A fruit gripper needs a small blank plate on the outside of its body, for the user's own marking. The body is black-painted aluminium with a flat face at least 46 mm wide. Counting from the tool flange, that face is free from 5 to 72 mm, and the plate's middle belongs 16 mm up, on the centre line. The face has no holes there, and only about 5 mm of metal lies between it and the motor behind. Leaves brush past and the air is humid, but the plate carries no load. The shop needs 20 a year.

With no load to carry, the plate only has to lie flat, stay on and not catch leaves. I make it from 0.46 mm 5052-H32 sheet, thin enough to leave hardly an edge, and bare so that it stands out against black paint.

It is 26 x 12 mm. Centred 16 mm above the flange, it spans 10 to 22 mm, which keeps 5 mm from the lower end of the free face, and 10 mm of black remains on each side.

It has no holes: adhesive holds it, so nothing has to be drilled into the thin wall in front of the motor. Corners of 1 mm give leaves and gloves no sharp point to lift. A laser cuts the outline in one pass.

CAD program (OpenSCAD, mm):

```openscad
// Palm plate. The origin is the middle of its glued face, 16 mm above the tool flange; x runs across the gripper's body, y along it and z out of it.

$fn = 96;

palm_plate = [26, 12, 0.46];
corner_radius = 1;

linear_extrude(palm_plate[2])
    offset(r = corner_radius)
        square([palm_plate[0] - 2 * corner_radius, palm_plate[1] - 2 * corner_radius], center = true);
```
